The rod of a double-acting cylinder that closes an excavator grab's jaw.

- Datum: the cylinder's base pin. Fully in, the rod's eye pin lies 621 mm away; fully out, 992 mm.
- The eye's foot, 40 x 50 mm, ends 56 mm from its pin and is welded to the rod.
- The piston has a socket of 50 mm bore, 14 mm deep. Fully in, the socket's floor lies 94 mm from the datum. An M24 x 50 screw, class 12.9, comes through the piston and reaches 39 mm past that floor.
- Seals and guides are made for a 50 mm f8 rod.
- Push up to 304 kN and pull up to 241 kN, when a blow meets the locked cylinder.
- Mud, grit and rain on the exposed length. 150 a year.

The length follows from the closed cylinder: 621 − 56 − 94 = 471 mm. The diameter is 49.92 mm as ground. The chrome brings it to 49.96 mm, within f8 (49.936 to 49.975 mm), to suit the guides.

Buckling is the main risk. Treating all 992 mm between pins as bare rod, its slenderness is about 80, too low for Euler's formula in S355. Johnson's gives about 490 kN, 1.6 times the worst push. S355 is enough for that, and it welds well to the eye.

The piston's end is tapped M24, 46 mm deep, 7 mm more than the screw needs. The steel round the thread, about 1,500 mm², takes the 241 kN pull at 160 MPa. A 2 mm chamfer leads this end into the socket and through the seals.

The rest is a plain bar, so it is sawn to length, and the end is worked on a mill. It is then ground and hard chromed, 20 µm thick, against rust and scoring. The thread is masked, and so are the end face toward the eye and the last 4 mm beside it, since welding over chrome gives poisonous fumes and a porous weld.

CAD program (build123d, mm):

```python
"""Piston rod. z = 0 is its end in the piston's socket, 94 mm from the base pin when fully in; z runs toward the eye."""

from build123d import *

PIN_LEAD = 2
ROD_D = 50
ROD_PLAY = 0.08
SHUT_LENGTH = 621  # from the base pin to the eye's pin, fully in
ROD_EYE_L = 56
BARREL_FROM = 46
BASE_SPIGOT = 7
PISTON_L = 55
ROD_SOCKET = 14
PISTON_SCREW = (24, 50)
PISTON_SCREW_PITCH = 3
ROD_TAP = 46
PISTON_HOME = BARREL_FROM + BASE_SPIGOT
ROD_L = SHUT_LENGTH - ROD_EYE_L - (PISTON_HOME + PISTON_L - ROD_SOCKET)
ON_BASE = (Align.CENTER, Align.CENTER, Align.MIN)


def rims(part, radius, z):
    """The full circles of that radius at that height."""
    return [e for e in part.edges().filter_by(GeomType.CIRCLE) if e.is_closed and abs(e.radius - radius) < 1e-3 and abs(e.arc_center.Z - z) < 1e-3]


with BuildPart() as rod:
    Cylinder((ROD_D - ROD_PLAY) / 2, ROD_L, align=ON_BASE)
    chamfer(rims(rod, (ROD_D - ROD_PLAY) / 2, 0), PIN_LEAD)
    Cylinder(PISTON_SCREW[0] / 2, ROD_TAP, align=ON_BASE, mode=Mode.SUBTRACT)
    Cylinder((PISTON_SCREW[0] - PISTON_SCREW_PITCH) / 2, ROD_TAP + 8, align=ON_BASE, mode=Mode.SUBTRACT)  # tap drill

result = rod.part
```
